A wafer robot's swing ends on two urethane pads. This part stands on the turning sleeve and strikes them. Heights count from the sleeve's upward-facing ledge.

- Seat: a 4.98 mm H7 hole, 5.5 mm deep, 18 mm from the swing axis. The ledge lies between a 28.5 mm neck and the sleeve's 44 mm rim.
- Pads: 3 mm thick, reaching from 15 to 22 mm from the axis and from 1 to 11 mm high. Each face is parallel to the radius on which the swing must end, and 3.5 mm short of it.
- Above: the fixed housing, at 11 mm.
- Load: the drive stalls at 4 N m against either pad. Keep the pads below 4 MPa.
- It must not work loose or drop out over the robot's life.
- Clean room, 15 to 35 °C. 60 a year.

At 18 mm from the axis a stalled drive pushes with 4 / 0.018 = 222 N. A round pin would meet the urethane along a line and cut into it, so the head is a 7 mm square, 10 mm high, that lands with a whole face. It overlaps the pad by 6.5 × 9 mm, which gives 222 / 58.5 = 3.8 MPa.

The 7 mm width also puts the pin's centre on the required radius when it touches. The head's inner face stands 0.25 mm from the sleeve's neck, which would stop a loose pin after about 10° of turn.

The 5 mm shank is turned to js7, 4.994 to 5.006 mm, and pressed in; the H7 hole, 4.980 to 4.992 mm, leaves it 2 to 26 µm of interference. The push acts 5.5 mm above the ledge and bends it with 222 × 5.5 = 1,220 N mm, or about 100 MPa, roughly half the yield strength of stainless 304.

If the press fit ever slipped, the pin could rise only 1 mm before it met the housing, with 4 mm of shank still in the hole. The shank is turned and the square then milled.

The part in CadQuery (millimetres):

```python
"""Dog pin. Its square head meets the pads with a whole face; the sleeve's neck stops it from turning far if it comes loose."""

import cadquery as cq

LEAD_IN = 0.5
DOG_D = 5
DOG_DEPTH = 5.5
DOG_W = 7
DOG_H = 10
DOG_SHANK_L = DOG_DEPTH - 0.5

result = (
    cq.Workplane("XY")
    .box(DOG_W, DOG_W, DOG_H, centered=(True, True, False))
    .faces("<Z")
    .workplane(centerOption="CenterOfMass")
    .circle(DOG_D / 2)
    .extrude(DOG_SHANK_L)
    .faces("<Z")
    .chamfer(LEAD_IN)
)
```
